This part cleans the air that a fan draws into a control cabinet: class G3, about 95 m³/h, workshop dust. It is swapped by hand from the front and thrown away when full. 60,000 a year go out with new units.

It lies in a plastic tray against a grid 152 mm square with 34 mm corner radii. At the grid's front face the tray measures 170.2 mm wide and 166.2 mm high. Over the middle 141.6 mm of its width it is 170.2 mm high. The walls open toward the front by 1° a side.

Fixed keepers stand 12 to 13 mm in front of the grid. Four fixed legs, 14 mm wide, reach in at the left and right edges near the corners and end 9 mm from it. In the corners, outside the grid, four bosses of 11.4 x 8.4 mm rise 2.4 mm in front of its face. With the front shut, slats end 9 mm from the grid, two narrow webs 6.5 mm and two corner lugs 5 mm. No air may pass round the edges, and there is no other seal.

With no separate seal, the filter's own edges must do the job, so the material has to be soft and the outline slightly too big.

I use lofted polyester felt of class G3, cut from the roll on a steel-rule die. The die makes the stepped outline in one stroke.

The cut is 172 mm wide and 168 mm high, with the middle 142.4 mm carried up and down to 172 mm. Against the tray at the grid that is 0.9 mm too much on the long edges and 0.4 mm at the steps, enough to press without buckling. Corners are rounded at 0.8 mm.

At 10 mm thick it slips behind the keepers with 2 mm to spare. The four legs nip its side edges by 1 mm, so these are tucked in behind them by hand, and the corner bosses dent its back by 2.4 mm; lofted felt gives way to both. The shut front then presses it: 1 mm under the slats, 3.5 mm under the webs and 5 mm under the lugs, or 7.4 mm where these reach over a boss, which holds it on the grid. Air speed over the grid is 0.0264 m³/s / 0.0221 m² = 1.2 m/s.

The model, in FreeCAD:

```python
"""Filter mat. Origin on the fan's axis at the unit's front face, z inward: the grid's front face is at z = 27."""

import FreeCAD as App
import Part
from FreeCAD import Vector

WALL = 2
TONGUE_X = 73.2
GRID_Z = 27
MAT, MAT_T, MAT_R = 172, 10, 0.8
STEP = TONGUE_X - WALL
MAT_OUTLINE = [(s * x, s * y) for s in (1, -1) for x, y in (
    (MAT / 2, MAT / 2 - WALL), (STEP, MAT / 2 - WALL), (STEP, MAT / 2),
    (-STEP, MAT / 2), (-STEP, MAT / 2 - WALL), (-MAT / 2, MAT / 2 - WALL))]

# class G3, a little oversize so that its edges seal in the tray
points = [Vector(x, y, GRID_Z - MAT_T) for x, y in MAT_OUTLINE]
outline = Part.makePolygon(points + points[:1])
mat = Part.Face(outline).extrude(Vector(0, 0, MAT_T))
corners = [e for e in mat.Edges if e.BoundBox.ZLength > MAT_T / 2]
mat = mat.makeFillet(MAT_R, corners)

result = mat
Part.show(result)
```
